A tabletop flower sculpture needs a ring round the feet of its three stems that looks like a gear from a workshop. It drives nothing.

1. It lies flat on a steel disc, 150 mm across, and is welded to it. At least 25 mm of the disc must show all round.
2. Three vertical wires, 5 mm in diameter, rise from the disc on a 43 mm circle at 90°, 210° and 330° about the common axis. They are straight for 20 mm above the disc.
3. The wires must centre the ring, and each is welded to it.
4. Each wire can bring a bending moment of 2 N·m.
5. No weld may show round the outer edge, and a TIG torch must reach every seam from above.
6. Edges must be safe to touch.
7. It is used indoors or on a sheltered porch, with a bare-metal look.
8. 120 a year, all alike.

Since it meshes with nothing, the ring needs only the look of a gear: 16 blunt teeth with straight flanks, cut 10 mm deep into an 86 mm circle. That leaves 32 mm of the disc showing.

I laser-cut it from 15 mm mild steel plate, S235, with bore, notches and teeth in one program. The thickness spreads each wire's moment into a couple of 2,000 / 15 = 133 N, and leaves 5 mm of straight wire above.

The bore is 40 mm, smaller than the wires' circle, so each wire stands in a notch and shows 1 mm proud of the bore wall. The torch can run down the open side of the notch and along the bore's foot, with no bead round the teeth. Notches 5.3 mm wide leave 0.15 mm round each wire, enough to lower the wires in and still centre the ring. At least 8.9 mm of steel remains between a notch and the nearest tooth gap. Tumbling breaks the cut edges. Bare S235 would rust on a porch, so disc, ring and wires are clear-lacquered after welding, which keeps the bare-metal look.

CAD program (OpenSCAD, mm):

```openscad
// Gear.

$fn = 96;

gear_d = 86;
gear_t = 15;
teeth = 16;
first_gap = 5; // degrees from +x
gap_depth = 10;
gap_root_r = 2.5;
flank_angle = 10;
bore_d = 40;
notch_circle_d = 43; // the stems stand in notches of the bore
notch_w = 5.3;
notch_angles = [90, 210, 330];

module gap() {
    root_x = gear_d / 2 - gap_depth + gap_root_r;
    start_x = root_x - gap_root_r * sin(flank_angle);
    start_y = gap_root_r * cos(flank_angle);
    end_x = start_x + gap_depth * cos(flank_angle);
    end_y = start_y + gap_depth * sin(flank_angle);
    arc_steps = 40;
    arc_angle = 180 - 2 * flank_angle;

    polygon([
        [end_x, end_y],
        for (i = [0 : arc_steps])
            let (a = 90 + flank_angle + i * arc_angle / arc_steps)
                [root_x + gap_root_r * cos(a), gap_root_r * sin(a)],
        [end_x, -end_y]
    ]);
}

// The toothed rim, without the bore.
module gear_outline() {
    difference() {
        circle(d = gear_d, $fn = 192);
        for (i = [0 : teeth - 1])
            rotate(first_gap + i * 360 / teeth)
                gap();
    }
}

module notch() {
    hull()
        for (side = [-1, 1])
            translate([bore_d / 2 + side * (notch_circle_d - bore_d) / 2, 0])
                circle(d = notch_w);
}

module gear_bore() {
    circle(d = bore_d, $fn = 192);
    for (angle = notch_angles)
        rotate(angle)
            notch();
}

linear_extrude(height = gear_t)
    difference() {
        gear_outline();
        gear_bore();
    }
```
